Job: a short post on top of a slotted 30 × 30 bar that holds the rear end of a horizontal guard arm. Datum is the bar's top face. The arm is 20 × 20 mm, butts against the post's front face and has its centre 10 mm above the datum. An angle bracket comes with the arm. It sits on the arm's top face, and its upright leg, 20 mm wide and 28 mm long, lies against the post with an M5 screw 38 mm above the datum. The post stands 55 mm from the machine's middle, and that distance should be adjustable. Four such arms share a sheet guard of about 0.15 kg; the wearer's weight never reaches it. Two a year, indoors.

The load is next to nothing, so the arm's bracket sets the size. The arm's top is 20 mm above the bar and the bracket's leg goes on for 28 mm, to 48 mm. The post is 50 mm long, which supports the whole leg with 2 mm over.

It is sawn from 20 × 20 slotted 6063-T6 profile. The face matches the arm and the bracket in width, so no edge stands out. The front slot takes the bracket's M5 screw in a slot nut.

A second small bracket at the foot, in the side slot, ties the post to the bar. It slides along the bar's slot, which gives the sideways setting. The ends are sawn square, with no holes or threads.

The part in build123d (millimetres):

```python
"""Upper stub."""

import functools
from build123d import *

SERIES_30 = (30, 8.2, 2, 17, 5.2, 9.5, 6.8, 2)
SERIES_20 = (20, 6.2, 1.8, 11, 3.4, 6.1, 4.2, 1.5)
PROFILE_WEB, CORNER_VOID, CORNER_VOID_IN, CORE_TAP = 1.8, 3.5, 3.3, 22  # the last: depth of an M8 thread in a core hole
CLOSED_WALL = 4  # thickness of the wall over the slots of a closed profile; this post's slots stay open
UPPER_STUB_L = 50
BELOW = (Align.CENTER, Align.CENTER, Align.MAX)
Z = Vector(0, 0, 1)
piece = functools.cache


def drill(points, way, d, depth, lead=0):
    """Holes from the points along way, with a lead-in chamfer at the mouth."""
    with Locations(*[Plane(origin=p, z_dir=-way) for p in points]):
        Cylinder(d / 2, depth, align=BELOW, mode=Mode.SUBTRACT)
        if lead:
            Cone(d / 2, d / 2 + lead, lead, align=BELOW, mode=Mode.SUBTRACT)


def outline(*points):
    """A polygon through the points, whichever way round they run."""
    area = sum(a[0] * b[1] - a[1] * b[0] for a, b in zip(points, points[1:] + points[:1]))
    with BuildSketch() as sketch:
        Polygon(*(points if area > 0 else points[::-1]), align=None)
    return sketch.sketch


def mirrored(*half):
    """A polygon from its right half."""
    return outline(*half, *[(-x, y) for x, y in half[::-1] if x])


@piece
def profile_section(series, cells, closed=False):
    side, slot, lip, chamber, wall, depth, core, radius = series
    half, floor = side / 2, chamber / 2 - (depth - wall)
    centres = [(k - (cells - 1) / 2) * side for k in range(cells)]
    groove = mirrored((floor, half - depth), (chamber / 2, half - wall), (chamber / 2, half - lip), (slot / 2, half - lip), (slot / 2, half))
    with BuildSketch() as sketch:
        RectangleRounded(cells * side, side, radius)
        with Locations(*[Location((x, 0), turn) for x in centres for turn in (0, 180)], Location((centres[0], 0), 90), Location((centres[-1], 0), -90)):
            add(groove, mode=Mode.SUBTRACT)
        if closed:
            with GridLocations(side, side - CLOSED_WALL, cells, 2):
                Rectangle(chamber, CLOSED_WALL)
        with Locations(*[(x, 0) for x in centres]):
            Circle(core / 2, mode=Mode.SUBTRACT)
        if series == SERIES_30:
            with GridLocations(cells * side - 2 * CORNER_VOID_IN, side - 2 * CORNER_VOID_IN, 2, 2):
                Circle(CORNER_VOID / 2, mode=Mode.SUBTRACT)
        if cells == 2:
            neck = half - chamber / 2 - PROFILE_WEB
            knee = floor + depth - neck
            add(mirrored((neck, lip - half), (neck, -knee), (depth, -floor), (depth, floor), (neck, knee), (neck, half - lip)), mode=Mode.SUBTRACT)
    return sketch.sketch


def profile(series, cells, length, taps=(), size=8, depth=CORE_TAP, holes=(), closed=False):
    """taps: the tapped core holes, as (x, end 0 or 1). holes: those drilled across it, as (mouth, way, diameter, depth)."""
    with BuildPart() as part:
        extrude(profile_section(series, cells, closed), length)
        for x, end in taps:
            drill([(x, 0, end * length)], -Z if end else Z, size, depth)
        for mouth, way, d, deep in holes:
            drill([mouth], way, d, deep)
    return part.part


@piece
def make_upper_stub():
    return profile(SERIES_20, 1, UPPER_STUB_L)


result = make_upper_stub()
```
